A robot's control computer rides in a cabinet on the outside of the frame. Design the wrap that forms its back, ends and front lips. Top and bottom are separate steel sheets and get welded on.

- Cabinet: 560 mm wide, 630 mm high. Parts and wiring need 290 mm of depth from the back.
- Mounting plate, 470 × 590 mm, enters from the front. Four M5 screws hold it, 220 mm either side of the middle, 35 and 465 mm up.
- Front: a 408 mm high door below, a fixed panel above with four M5 screws, 262 mm either side, 430 and 608 mm up.
- Two corner hinges at 80 and 330 mm, each with two M5 screws 40 mm apart.
- Five M25 cable glands on the end facing the drives.
- About 100 W of heat; one 120 mm fan, screws on 105 mm.
- An earth connection.

One a year, in a dry hall.

One sheet, laser-cut flat and folded four times, gives back, ends and lips without a seam. Steel of 2.28 mm welds easily to the top and bottom sheets and holds pressed-in M5 nuts, so no loose nut has to be held behind a screw.

The depth is 345 mm, which leaves room for the panel's switches in front of the wiring. The lips are 32 mm wide. They take the panel's nuts and still leave a 496 mm opening, so the 470 mm mounting plate passes.

Glands, hinges and the earth stud share one end. The other has the fan's grille low down and a second one 370 mm higher. The upper grille has nothing moving behind it, and gets ten 7 mm slots. That would be too wide in front of the fan: a fingertip enters a 7 mm slot, ISO 13857 asks for 20 mm from there to moving parts, and the blades turn right behind the 2.28 mm sheet. So the fan's grille has 3 mm slots, 3.8 mm at their broken edges; up to 4 mm, a distance of 2 mm is enough. Sixteen at 6 mm pitch keep some 70% of the opening that the wide slots would give. Even at a third of the fan's usual free flow, about 0.02 m³/s, 100 W warms the air by only some 4 K.

Outer edges, lips and slots are broken 0.4 mm before painting.

The part in CadQuery (millimetres):

```python
"""Controller shell."""

import cadquery as cq

EDGE_BREAK = 0.4  # chamfer on the cut edges that a hand meets, where a piece is too large to tumble
CAB_W = 560
CAB_D = 345
CAB_H = 630
SHEET = 2.28
LIP = 32
LIP_Y = 262
GLAND_HOLE = 25.5
CLINCH_HOLE = 6.4
STUD_HOLE = 5
GLANDS = [(235, 530), (285, 530), (155, 455), (155, 400), (100, 455)]  # x, z on the end toward the powertrain
FAN_HOLES = 105
GRILLE = (96, 7, 10.5, 10)  # slots: length, width, pitch, count
FAN_GRILLE = (96, 3, 6, 16)  # narrow, because the blades turn right behind the sheet; at most 4 wide with the broken edges
FAN, VENT = (165, 130), (165, 500)
PANEL_SCREW_Z = (430, 608)
HINGE_Z = (80, 330)
HINGE_SPAN = 40
SHELL_STUD = (290, 250)
MOUNT_SCREWS = [(y, z) for y in (-220, 220) for z in (35, 465)]

HINGE_LEAF_X = CAB_D - 20
HINGE_SCREW_Z = [z + s * HINGE_SPAN / 2 for z in HINGE_Z for s in (-1, 1)]
PANEL_SCREWS = [(s * LIP_Y, z) for s in (-1, 1) for z in PANEL_SCREW_Z]
SHELL_HINGE_SCREWS = [(HINGE_LEAF_X, z) for z in HINGE_SCREW_Z]


def holes(points, d, depth, plane="XZ", origin=(0, 0, 0)):
    return cq.Workplane(plane, origin=origin).pushPoints(points).circle(d / 2).extrude(depth)


def grille(middle, slots=GRILLE):
    length, width, pitch, count = slots
    return cq.Workplane("XZ").center(*middle).rarray(1, pitch, 1, count).slot2D(length, width).extrude(-CAB_W)


w = CAB_W / 2
height = CAB_H - 2 * SHEET

# bent sheet with an inside radius of SHEET, open at the front between the lips
inside = (
    cq.Workplane("XY", origin=(SHEET, 0, SHEET))
    .box(CAB_D - 2 * SHEET, CAB_W - 2 * SHEET, height, centered=(False, True, False))
    .edges("|Z")
    .fillet(SHEET)
)
opening = cq.Workplane("XY", origin=(CAB_D / 2, 0, SHEET)).box(
    CAB_D, CAB_W - 2 * LIP, height, centered=(False, True, False)
)
shell = (
    cq.Workplane("XY", origin=(0, 0, SHEET))
    .box(CAB_D, CAB_W, height, centered=(False, True, False))
    .edges("|Z")
    .fillet(2 * SHEET)
    .cut(inside)
    .cut(opening)
)

# the rims at both ends and the upright edges of the lips
shell = (
    shell.edges()
    .filter(lambda e: e.BoundingBox().zlen < 1 or abs(e.Center().y) < w - LIP + 1)
    .chamfer(EDGE_BREAK)
)

# grilles, with the outer edges of their slots broken
shell = shell.cut(grille(FAN, FAN_GRILLE)).cut(grille(VENT))
shell = shell.faces(">Y").edges("not(<X or >X or <Z or >Z)").chamfer(EDGE_BREAK)

fan_screws = cq.Workplane("XZ").center(*FAN).rarray(FAN_HOLES, FAN_HOLES, 2, 2).circle(4.5 / 2).extrude(-CAB_W)
shell = (
    shell.cut(holes(GLANDS, GLAND_HOLE, CAB_W))
    .cut(fan_screws)
    .cut(holes(SHELL_HINGE_SCREWS, CLINCH_HOLE, CAB_W))
    .cut(holes([SHELL_STUD], STUD_HOLE, CAB_W))
    .cut(holes(MOUNT_SCREWS, CLINCH_HOLE, SHEET, "YZ"))
    .cut(holes(PANEL_SCREWS, CLINCH_HOLE, -SHEET, "YZ", (CAB_D, 0, 0)))
)

result = shell
```
